- Covers the connector end of a scanner and tidies the gaps round its ports. It neither seals nor carries load.
- Datum: floor of a 2 mm deep recess in the housing; y from the centre line, to the left as seen from outside; z up from the scanner's front face; x outwards.
- Recess: y ±30.85, z 12.25 to 45.75, its upper edge sloping down from y ±20 to the sides.
- Round ports, each 13.6 mm across on a collar 15.6 × 1.2 mm: sockets at (−18, 27) and (0, 33), ending at x 11.5; a plug at (18, 27), whose outside M12 thread starts at x 6 and takes the cable's nut.
- USB socket: rounded nose 19.5 × 5 mm at (0, 18.5), face at x 4. A 23 × 7.5 mm sealing cover is screwed down on that face and mustn't touch the panel.
- Splashes, 0 to 45 °C.
- 4,000 a year.

With no load and no seal to serve, this is a trim part: PC-ABS, injection-moulded, with draft on the sleeves and openings. The edges of the plate and pad are straight, and at 2 mm high they leave the mould without it.

A 2 mm plate fills the recess flush, with 0.25 mm of play all round for the bond. A pad 2 mm high joins the ports and brings the surface level with the USB nose.

Sleeves 16.2 mm across rise 7 mm round the two sockets and end 0.5 mm below their rims, so a cable's plug meets the metal first. Their walls thin to 0.9 mm at the tip, which is enough only because nothing bears on them. The plug gets no sleeve, since the cable's nut needs that space.

The port bores clear the shells by 0.25 mm, and pockets 1.3 mm deep at the back clear the collars.

Round the USB nose the pad is sunk 0.5 mm, over an area 0.5 mm larger all round than the cover. The cover then seats on the nose alone, and the glue's thickness can't spoil its seal.

CAD program (CadQuery, mm):

```python
"""Connector panel. Y and Z are the brief's; X points into the scanner, and the floor of the recess is X = -39."""

import cadquery as cq

PANEL_X = -41
PANEL_T = 2
PANEL_PLAY = 0.25
PANEL_HALF, PANEL_LOW, PANEL_HIGH, PANEL_SHOULDER = 30.6, 12.5, 45.5, (20, 43.5)
SEAT_X = PANEL_X + PANEL_T
PORT_Y, PORT_Z, LAMP_Z, USB_Z = 18, 27, 33, 18.5
ETHERNET, LAMP, POWER = (-PORT_Y, PORT_Z), (0, LAMP_Z), (PORT_Y, PORT_Z)
PORTS = [ETHERNET, LAMP, POWER]
PAD_H, PAD_D, SLEEVE_D, SLEEVE_H = 2, 17.4, 16.2, 7
PAD_X = PANEL_X - PAD_H
SHELL_D = 13.6
COLLAR_D = 15.6
COLLAR_H = 1.2
USB_NOSE = (19.5, 5)
USB_COVER = (23, 7.5)
USB_RELIEF = 0.5  # the panel is sunk under the cover, which seats on the socket's nose alone


def across(x):
    return cq.Workplane("YZ", origin=(x, 0, 0))


half = [(PANEL_HALF, PANEL_LOW), (PANEL_HALF, PANEL_SHOULDER[1]), (PANEL_SHOULDER[0], PANEL_HIGH)]
outline = half + [(-y, z) for y, z in reversed(half)]
panel = across(SEAT_X).polyline(outline).close().extrude(-PANEL_T).edges("|X").fillet(2.5)

port_pad = across(PANEL_X).moveTo(0, PORT_Z).slot2D(2 * PORT_Y + PAD_D, PAD_D).extrude(-PAD_H)
lamp_pad = across(PANEL_X).moveTo(*LAMP).circle(PAD_D / 2).extrude(-PAD_H)
usb_pad = across(PANEL_X).moveTo(0, USB_Z).slot2D(*USB_COVER).extrude(-PAD_H)
sleeves = across(PAD_X).pushPoints([ETHERNET, LAMP]).circle(SLEEVE_D / 2).extrude(-SLEEVE_H, taper=1)
panel = panel.union(port_pad).union(lamp_pad).union(usb_pad).union(sleeves)

shells = (
    across(PAD_X - SLEEVE_H)
    .pushPoints(PORTS)
    .circle(SHELL_D / 2 + PANEL_PLAY)
    .extrude(SEAT_X - PAD_X + SLEEVE_H, taper=-0.7)
)
collars = across(SEAT_X).pushPoints(PORTS).circle(COLLAR_D / 2 + 0.2).extrude(-COLLAR_H - 0.1, taper=2)
usb_nose = (
    across(PAD_X)
    .moveTo(0, USB_Z)
    .slot2D(*(v + 0.4 for v in USB_NOSE))
    .extrude(SEAT_X - PAD_X, taper=-0.5)
)
usb_relief = (
    across(PAD_X)
    .moveTo(0, USB_Z)
    .slot2D(*(v + 2 * USB_RELIEF for v in USB_COVER))
    .extrude(USB_RELIEF, taper=3)
)
panel = panel.cut(shells).cut(collars).cut(usb_nose).cut(usb_relief)

result = panel
```
